Design the plate that carries the user's tooling on a belt-driven stage. Datum: the middle of the guide block's top, which is z = 0; x along the travel, y towards the belt.
- Guide block: four M3 threads, 3.5 deep, at x = ±10, y = ±10.
- Tooling: 1/4-20 at x = 0 and ±25.4, y = ±12.7; 1.8 kg.
- Two belt clamps at y = 12.7. Each has a shoulder at z = 0 with an M3 thread at x = ±33, and a post 6.2 wide that rises 6.35 between x = ±38.25 and ±44.35, its two inner upright corners rounded to R1.4. Each is pulled outward with up to 133 N.
- Each clamp has a screw at x = ±26.2, below the plate, that needs a 2.5 mm key from above.
- End stops, 340.5 apart, at y = −12.7, reach z = 5. Stroke at least 250; blows of 800 N.
- 200 a year.

The stops are 340.5 apart and the stroke is 250, so the plate may be 90.5 long at most. At 88.9 it travels 251.6. It is milled from 6061-T6 bar, 50.8 wide, with every hole made from one side.

Thickness is 6.35, which gives the tooling five turns of 1/4-20 thread and brings the clamps' posts flush with the tool face. Each post sits in a notch 6.35 square, with 0.075 a side, so a clamp cannot twist on its single screw. The notch's corners are R1.3 for a small cutter.

The M3 heads lie in counterbores 6 across and 3.4 deep, 0.4 below the tool face. The 2.95 left under them lets an M3 × 6 reach 3.05 into the block's 3.5 of thread.

The outer tool holes on the belt's side lie only 0.8 off the clamps' screws, so a key passes through them and no extra holes are needed.

The model, in build123d:

```python
"""Carriage plate."""

from build123d import *

UNC = 6.35
M3_CLEAR = 3.4
GRID = 25.4
BODY_W = 2 * GRID
SLOT_Y = GRID / 2
BLOCK_HOLES = 20
PLATE_L, PLATE_W, PLATE_T, PLATE_R = 88.9, BODY_W, 6.35, 1.5
NOTCH_L, NOTCH_W, NOTCH_R = 6.35, 6.35, 1.3  # corner radius
SINK_D, SINK_DEPTH = 6, 3.4
TAB_SCREW_X = 33
TOOL_HOLES = [(i * GRID, j * SLOT_Y) for j in (-1, 1) for i in (-1, 0, 1)]
BLOCK_SCREWS = [(i * BLOCK_HOLES / 2, j * BLOCK_HOLES / 2) for j in (-1, 1) for i in (-1, 1)]
TAB_SCREWS = [(i * TAB_SCREW_X, SLOT_Y) for i in (-1, 1)]

with BuildPart() as plate:
    with BuildSketch():
        RectangleRounded(PLATE_L, PLATE_W, PLATE_R)
        with Locations((-PLATE_L / 2, SLOT_Y), (PLATE_L / 2, SLOT_Y)):
            RectangleRounded(2 * NOTCH_L, NOTCH_W, NOTCH_R, mode=Mode.SUBTRACT)
    extrude(amount=PLATE_T)
    with Locations(*[(x, y, PLATE_T) for x, y in TOOL_HOLES]):
        Hole(UNC / 2)
    with Locations(*[(x, y, PLATE_T) for x, y in BLOCK_SCREWS + TAB_SCREWS]):
        CounterBoreHole(M3_CLEAR / 2, SINK_D / 2, SINK_DEPTH)

result = plate.part
```
